The lid of a popcorn pot swings on, and lifts off, a fixed bar. This piece joins the lid to that bar. Heights are from the lid's seat, radii from the pot's centre line.

- Lid wall: a sphere of 81 mm radius, with a flat 23 mm across centred at radius 75.8, height 33.1, facing 19° upward.
- Pot rim to clear: radius 91.1, height 5.
- Bar: 3 × 1.5 mm in section, 15 mm long between its ends, centred at radius 98, height 6. Its wide faces slope down 25° outward. Inside it is a slot, 7 mm along the strip, which runs round a bend and down the neck.
- Two ears, 15 mm apart, continue the bar's plane 7.5 mm outward. They are there to stop the lid at 135°.
- The lid must come off near 110°, and stay on when shut or fully open.
- A dropped lid puts about 2.2 N·m into the stop.
- Heat, grease, washing.
- 20,000 pieces a year.

A flat bar allows a hinge without a loose pin. The strip's end is curled 285° to a 4 mm bore, in which the bar turns freely. The mouth that remains is 1.9 mm, so the bar leaves it only edgewise, and the curl is set so that this happens near 110°.

From the foot the tongue slopes out over the rim, turns back and enters the slot. The curl is 14 mm wide in the 15 mm gap, which guides it sideways. The tongue above is 20 mm wide, and the step between the two makes shoulders that land on the ears at 135°.

The stop's moment passes through the 14 mm width. In 1.5 mm S355 that folds at 355 × 14 × 1.5²/4 = 2.8 N·m, against 2.2 from a dropped lid. The inside bends are 1.2 mm, so it must be the cold-forming grade.

It is stamped in a progressive die. The foot, 48 × 9 mm, has a flat middle and wings curved to the dome for three spot welds. Bare S355 would rust in washing, so after welding the leaf gets a heat-proof ceramic coat, fit for food, together with the lid.

The model, in CadQuery:

```python
"""Hinge leaf.

The origin is the middle of the foot's underside: x runs down the lid's wall toward the bar, z out of the wall.
STEP_Z and HINGE_Z are heights from the pot's underside.
"""

import cadquery as cq
from math import copysign, cos, radians, sin, tan

STEP_Z = 75  # the ledge that the lid sits on
DIE_R = 4  # what the sheet is drawn over
DOME_R = 81
BEAD_D = 3
DOME_Z = BEAD_D + DIE_R  # centre of the dome's sphere
STRIP = 1.5  # hinge
BEND_R = 1.2  # inside
EDGE_R = 0.8
FOOT_L, FOOT_W, FOOT_MID = 48, 9, 24
WING_R, WING_FLAT, WING_TIP = 3, 2.5, 1.6
FOOT_LATITUDE = 19  # degrees up the dome to the foot's middle
HINGE_R, HINGE_Z = 98, 81
TONGUE_W, CURL_W = 20, 14
TONGUE_SLOPE = 35
SHOULDER = 1.7  # from the end of the straight tongue up to its shoulders, which land on the ears
CURL_BORE, CURL_START, CURL_WRAP = 4, 45, 285  # they leave a mouth of 1.9


def flat_depth(radius):
    """How far inside a wall of this radius the middle of a foot lies."""
    land = (FOOT_MID / 2 + WING_FLAT) / radius
    return radius * (1 - cos(land)) - WING_FLAT * sin(land)


def strip_section(plane, start, runs):
    """Closed section of a strip whose middle line leaves start along the plane's x.
    runs are straights (length, 0) and bends (middle radius, turn in radians)."""
    x, y, heading = *start, 0
    legs = []
    for size, turn in runs:
        begin = (x, y, heading)
        middle = None
        if turn:
            r = copysign(size, turn)
            cx, cy = x - r * sin(heading), y + r * cos(heading)
            half = heading + turn / 2
            heading += turn
            middle = (cx + r * sin(half), cy - r * cos(half), half)
            x, y = cx + r * sin(heading), cy - r * cos(heading)
        else:
            x, y = x + size * cos(heading), y + size * sin(heading)
        legs.append((begin, middle, (x, y, heading)))

    def side(station, offset):
        px, py, angle = station
        return px - offset * sin(angle), py + offset * cos(angle)

    low, high = -STRIP / 2, STRIP / 2
    section = cq.Workplane(plane).moveTo(*side(legs[0][0], low))
    for begin, middle, end in legs:
        if middle:
            section = section.threePointArc(side(middle, low), side(end, low))
        else:
            section = section.lineTo(*side(end, low))
    section = section.lineTo(*side(legs[-1][2], high))
    for begin, middle, end in reversed(legs):
        if middle:
            section = section.threePointArc(side(middle, high), side(begin, high))
        else:
            section = section.lineTo(*side(begin, high))
    return section.close()


def foot(radius):
    """A foot on z = 0 for a wall of this radius: flat, a knee, and then round the wall."""
    land, tip = (run / radius for run in (FOOT_MID / 2 + WING_FLAT, FOOT_L / 2 - WING_TIP))
    setback = WING_R * tan(land / 2)
    wing = [
        (radius * sin(land) - WING_FLAT * cos(land) - setback, 0),
        (WING_R + STRIP / 2, -land),
        (WING_FLAT - setback, 0),
        (radius + STRIP / 2, land - tip),
        (WING_TIP, 0),
    ]
    half = strip_section("YZ", (0, STRIP / 2), wing).extrude(FOOT_W / 2, both=True)
    return half.mirror("XZ", union=True)


TAB_START = (FOOT_W / 2, STRIP / 2)
TAB_BEND = BEND_R + STRIP / 2

latitude = radians(FOOT_LATITUDE)
DOME_NORMAL = cq.Vector(cos(latitude), 0, sin(latitude))
LID_SEAT = cq.Plane(
    origin=DOME_NORMAL * (DOME_R - flat_depth(DOME_R)) + cq.Vector(0, 0, DOME_Z),
    xDir=(sin(latitude), 0, -cos(latitude)),
    normal=DOME_NORMAL,
)


def inward(rise):
    return cq.Vector(-cos(radians(rise)), 0, sin(radians(rise)))


def leaf_tab():
    """The tongue slopes down from the foot, turns back, and curls round the bar."""
    curl = (CURL_BORE + STRIP) / 2
    turn = LID_SEAT.toLocalCoords(
        cq.Vector(HINGE_R, 0, HINGE_Z - STEP_Z)
        + inward(CURL_START) * (curl + TAB_BEND)
        + inward(TONGUE_SLOPE + 90) * TAB_BEND
    )
    slope = radians(90 - FOOT_LATITUDE - TONGUE_SLOPE)  # from the foot
    tongue = (turn.z - STRIP / 2) / sin(slope)
    knee_x = turn.x - tongue * cos(slope)
    setback = TAB_BEND * tan(slope / 2)
    runs = [
        (knee_x - setback - TAB_START[0], 0),
        (TAB_BEND, slope),
        (tongue - setback, 0),
        (TAB_BEND, radians(TONGUE_SLOPE - CURL_START - 90)),
        (curl, radians(CURL_WRAP)),
    ]
    tab = strip_section("XZ", TAB_START, runs).extrude(TONGUE_W / 2, both=True)

    # narrow the tab from the shoulders to the end of the curl
    along = cq.Vector(cos(slope), 0, sin(slope))
    shoulders = cq.Plane(origin=turn - along * SHOULDER, xDir=(0, 1, 0), normal=along)
    sides = (
        cq.Workplane(shoulders)
        .pushPoints([(-TONGUE_W / 2, 0), (TONGUE_W / 2, 0)])
        .rect(TONGUE_W - CURL_W, 20)
        .extrude(15)
    )
    return tab.cut(sides)


leaf = foot(DOME_R).union(leaf_tab())
blank_corners = leaf.edges("%LINE").filter(
    lambda e: abs(e.Length() - STRIP) < 1e-4 and abs(e.Center().y) > 1
)
result = blank_corners.fillet(EDGE_R)
```
